A servo motor reads its shaft angle from a small magnet that turns in front of a sensor chip. This holder fixes the magnet to the shaft's rear end, which is z = 0, positive away from the shaft.
- Shaft: steel, with a 6 mm reamed hole 9.5 deep on its axis, its mouth chamfered 0.5. Bonded.
- Magnet: 6 across and 2.5 thick, magnetised across its diameter, bonded in. Its outer face must lie at z = 5.5.
- The steel must not draw off the magnet's field.
- The sensor board starts at z = 8. A fixed hole 24 across surrounds the holder.
- 3,000 rpm, with the magnet centred on the axis.
- 5,000 a year.

Steel close behind the magnet would short-circuit part of its field, so the holder has to be non-magnetic and keep some distance. Brass C360 is, and it turns quickly from bar. The pocket's floor lies at z = 3, which leaves 3 mm of brass between magnet and shaft.

The stem is 5.97 mm by 8 mm. In the 6 mm hole that leaves 0.03 mm for the adhesive, and the spare depth takes what is pushed ahead. The head, 10 mm across, seats on the shaft's end face and so sets the magnet's height without a gauge. It is 5.5 mm long, and the magnet ends flush with it.

The pocket is 6.05 mm wide and 2.5 mm deep, with a wall of 2 mm round it. Stem and head are turned in one go. The pocket is then bored with the stem held in a collet, so that magnet and shaft share one axis.

The part in build123d (millimetres):

```python
"""Magnet holder."""

import math
from build123d import *

GLUE_GAP = 0.05
STEM_D, STEM_L, STEM_PLAY, HOLDER_D, HOLDER_L, TARGET_D, TARGET_T = 6, 8, 0.03, 10, 5.5, 6, 2.5


def corners(sketch, points):
    return [v for v in sketch.vertices() if any(math.dist((v.X, v.Y), p) < 0.01 for p in points)]


def section(points):
    """A closed (radius, z) outline to revolve. A third number rounds that corner."""
    with BuildSketch(Plane.XZ) as s:
        Polygon(*[p[:2] for p in points], align=None)
        for p in points:
            if len(p) > 2:
                fillet(corners(s, [p[:2]]), p[2])
    return s.sketch


HOLDER_STEM = [((STEM_D - STEM_PLAY) / 2 - 0.3, -STEM_L), ((STEM_D - STEM_PLAY) / 2, 0.8 - STEM_L), ((STEM_D - STEM_PLAY) / 2, 0), (HOLDER_D / 2 - 0.3, 0), (HOLDER_D / 2, 0.3)]
HOLDER_POCKET = [((TARGET_D + GLUE_GAP) / 2 + 0.3, HOLDER_L), ((TARGET_D + GLUE_GAP) / 2, HOLDER_L - 0.3), ((TARGET_D + GLUE_GAP) / 2, HOLDER_L - TARGET_T)]

with BuildPart() as p:
    revolve(section([(0, -STEM_L), *HOLDER_STEM, (HOLDER_D / 2, HOLDER_L), *HOLDER_POCKET, (0, HOLDER_L - TARGET_T)]), Axis.Z)

result = p.part
```
